In a small fan motor the magnet ring turns outside the stator. It needs a cup round it that closes its magnetic circuit and joins it to the plastic hub.

Datum: the cup's open mouth, on the shaft's axis. The ring is bonded ferrite with four poles, 25.95 mm outside, 23 mm bore and 12 mm high. It is glued in, flush with the mouth, and needs a stop at its inner end. The hub is moulded round the cup and leaves room for 29 mm in diameter and 15 mm in height. The shaft's end, 3.2 mm in diameter, reaches 14.3 mm above the mouth. The hub's plastic has to get through to it and also hold the cup. Speed is up to 2,500 rpm, in server air. Plan for 40,000 a year.

The magnetic circuit asks for soft steel, and the number for press work: a DC01 cup, 0.5 mm thick, blanked, drawn in one stroke and pierced, then zinc plated against rust.

It is 27 mm outside, so the 26 mm inside leaves 0.025 mm a side for glue and centres the ring closely.

The corner is the stop, though it lies slightly too deep. Its inner radius is 1.5 mm, three times the thickness, which draws without tearing. The cup is 14 mm high. Less 0.5 mm of end wall and the 1.5 mm radius, exactly 12 mm of straight wall remain, so a ring whose end lies where the radius begins is flush with the mouth. The corner alone doesn't hold it there: with 0.025 mm of play a side, a centred ring with sharp edges slides √(1.5² − 1.475²) = 0.27 mm further before it touches. So the ring is pushed in with a flat-faced tool 26.8 mm across, bored to clear the shaft, whose other end by then stands 3.4 mm out of the mouth. The tool lands on the cup's rim and leaves the ring flush for the glue to hold.

A 5 mm hole in the end lets the shaft through with 0.9 mm of plastic round it. The hub's plastic flows through there and grips the hole's edge from both sides.

The model, in FreeCAD:

```python
"""Rotor shell."""

import FreeCAD as App
import Part
from FreeCAD import Vector

SHELL_D, SHELL_H, SHELL_T, SHELL_R = 27, 14, 0.5, 1.5  # the mould centres shell and shaft, and the hub is moulded round both
SHELL_HOLE = 5


def rounded_cylinder(radius, height, fillet):
    body = Part.makeCylinder(radius, height)
    top_edges = [e for e in body.Edges if e.BoundBox.ZMin > height / 2]
    return body.makeFillet(fillet, top_edges)


outer = rounded_cylinder(SHELL_D / 2, SHELL_H, SHELL_R + SHELL_T)
inner = rounded_cylinder(SHELL_D / 2 - SHELL_T, SHELL_H - SHELL_T, SHELL_R)
hole = Part.makeCylinder(SHELL_HOLE / 2, SHELL_H + 2, Vector(0, 0, -1))

shell = outer.cut(inner).cut(hole)

result = shell
Part.show(result)
```
